A 1.2 kg radio box hangs under a quadcopter on a plate, 200 a year. From the plate's centre, four rubber dampers with M3 threads hold it from above at x ±33, y ±35. The box is screwed to four pressed-in M3 standoffs, 4.2 mm in diameter, on a 45 mm square. Two safety posts, 5 mm thick with 9 mm washers under them, come down at x ±33, y 0; they must not touch the plate in normal flight but must hold it if a damper tears. Other payloads are tied on with a 20 mm strap. Jolts reach 3 g, or 36 N.

I cut the plate by laser from 1.5 mm 6061-T6, 80 x 84 mm with 7 mm corners, which puts its edge 7 mm from the damper screws' axes.

Each standoff brings in 9 N, 12.5 mm from the line of the dampers. On the 24 mm wide side strip, less a 7 mm hole, that gives about 18 MPa, so a straight pull is far from the sheet's limit. A 32 x 54 mm window in the middle takes out metal that carries little.

The 7 mm holes for the safety posts leave 1 mm all round a 5 mm post, so the plate swings freely on its rubber, yet a 9 mm washer can't pass. The standoffs sit in 4.2 mm holes, drilled after the laser for a good press. Two slots of 23 x 4 mm, between the dampers at each end, take the strap.

CAD program (CadQuery, mm):

```python
"""Payload plate. Four M3 standoffs on a 45 mm square seat the payload below all screw heads; the slots take a strap.
Two catch screws hang free in it, and take the load if a damper tears.
The plate's centre lies at x 0, y 19, and its underside at z 0"""

import cadquery as cq

M3_CLEAR = 3.4
SHEET_T = 1.5
PAYLOAD_X = 33
PAYLOAD_Y = (-16, 54)
PAYLOAD_HOLES = 45
PAYLOAD_SEAT = (4.2, 3, 8)
CATCH_HOLE = 7


def windows(plate, spots, radius=3):
    """Cuts rounded windows (x, y, width, length)."""
    for x, y, width, length in spots:
        window = (
            cq.Workplane("XY", origin=(x, y, 0))
            .box(width, length, SHEET_T, centered=(True, True, False))
            .edges("|Z")
            .fillet(min(radius, width / 2 - 0.1, length / 2 - 0.1))
        )
        plate = plate.cut(window)
    return plate


PAYLOAD_MIDDLE = sum(PAYLOAD_Y) / 2
PAYLOAD_LENGTH = PAYLOAD_Y[1] - PAYLOAD_Y[0]

plate = (
    cq.Workplane("XY", origin=(0, PAYLOAD_MIDDLE, 0))
    .box(2 * PAYLOAD_X + 14, PAYLOAD_LENGTH + 14, SHEET_T, centered=(True, True, False))
    .edges("|Z")
    .fillet(7)
)
plate = windows(plate, [(0, PAYLOAD_MIDDLE, 32, 54), *[(0, y, 23, 4) for y in PAYLOAD_Y]])

result = (
    plate.faces(">Z")
    .workplane(origin=(0, PAYLOAD_MIDDLE, SHEET_T))
    .rarray(2 * PAYLOAD_X, PAYLOAD_LENGTH, 2, 2)
    .hole(M3_CLEAR)
    .rarray(PAYLOAD_HOLES, PAYLOAD_HOLES, 2, 2)
    .hole(PAYLOAD_SEAT[0])
    .pushPoints([(-PAYLOAD_X, 0), (PAYLOAD_X, 0)])
    .hole(CATCH_HOLE)
)
```
